- Purpose: holds both bearings of a short pinion shaft in a robot's cast aluminium wrist, and lets a fitter set the shaft's gear mesh from outside the closed wrist.
- Datum: rear end of the wrist's bore; the shaft's nominal line.
- Wrist bore: 36 mm, 76 mm long, its axis 0.4 mm above the shaft line.
- Bearings: 12 x 32 x 10 mm at 2 to 12 mm; 12 x 32 x 15.9 mm flush with the front end. Both outer rings slide in and are bonded. A 16 mm spacer turns with the shaft between them.
- Adjustment: 0.1 mm sideways, either way.
- Two M6 set screws come from above at 46 mm, 7 mm to each side; they must set and lock.
- Tooth forces, peak: 2.3 kN at 94 mm, 1.1 kN at −24 mm.
- Greased. Yearly need: 600.

The 0.4 mm offset between bore and shaft can do the adjusting. If the sleeve's outside is 0.4 mm off centre from its bearing seats, turning it by 15° moves the shaft 0.4 x sin 15° = 0.1 mm sideways.

The outside is 35.98 mm, 0.02 mm free in the bore, and 76 mm long, so the bearings stand as far apart as the wrist allows. Seats of 32.02 mm leave a bonding gap. At its thinnest the wall over a bearing is 1.6 mm; the casting backs it, and steel C45 keeps so thin a wall round.

Between the seats the bore narrows to 18 mm, clear of the 16 mm spacer. That leaves metal for a flat across the top, 7 mm long and 7 mm deep, with 2.4 mm under it. One set screw pushes on each side of centre: easing one and tightening the other rocks the sleeve, and tightening both locks it.

The sleeve is turned, the flat is milled, and the outside is ground off centre.

CAD program (FreeCAD, mm):

```python
"""Pinion cartridge. z runs forward along the shaft's nominal line, from the rear end of the wrist's bore; +y is up."""

import FreeCAD as App
import Part
from FreeCAD import Vector

EDGE = 0.5
BOND = 0.02
THROW = 0.4
FLAT_WIDE = 7
FLAT_DEEP = 7
FLAT_LEVEL = 46
B6201 = (12, 32, 10)
B3201 = (12, 32, 15.9)
CHAMBER_FLOOR = -141
SIDE_FLOOR = -65
CARTRIDGE_SEAT = 36
CARTRIDGE_LENGTH = SIDE_FLOOR - CHAMBER_FLOOR

# Steps of the bore from the rear, as (diameter, length)
BORE = [(B6201[1] + BOND, 12.5), (18, CARTRIDGE_LENGTH - 14.5 - B3201[2]), (25, 2), (B3201[1] + BOND, B3201[2])]


def stands_out(edge):
    """Whether a round edge is at an end of the sleeve or on the lip of a shoulder in the bore."""
    if not isinstance(edge.Curve, Part.Circle):
        return False
    radius, z = edge.Curve.Radius, edge.Curve.Center.z
    if z < 0.01 or z > CARTRIDGE_LENGTH - 0.01:
        return True
    return any(abs(radius - r) < 0.01 and abs(z - level) < 0.01 for r, level in lips)


# The outside is eccentric to the bore
sleeve = Part.makeCylinder((CARTRIDGE_SEAT - BOND) / 2, CARTRIDGE_LENGTH, Vector(0, THROW, 0))

z, lips = 0, []
for k, (diameter, length) in enumerate(BORE):
    sleeve = sleeve.cut(Part.makeCylinder(diameter / 2, length, Vector(0, 0, z)))
    z += length
    if k < len(BORE) - 1:
        lips.append((min(diameter, BORE[k + 1][0]) / 2, z))

sleeve = sleeve.makeChamfer(EDGE, [e for e in sleeve.Edges if stands_out(e)])

# Rocking flat
size = CARTRIDGE_SEAT
top = size / 2 + THROW
flat = Part.makeBox(size + 10, FLAT_DEEP, FLAT_WIDE,
                    Vector(-(size + 10) / 2, top - FLAT_DEEP, FLAT_LEVEL - FLAT_WIDE / 2))

result = sleeve.cut(flat)
Part.show(result)
```
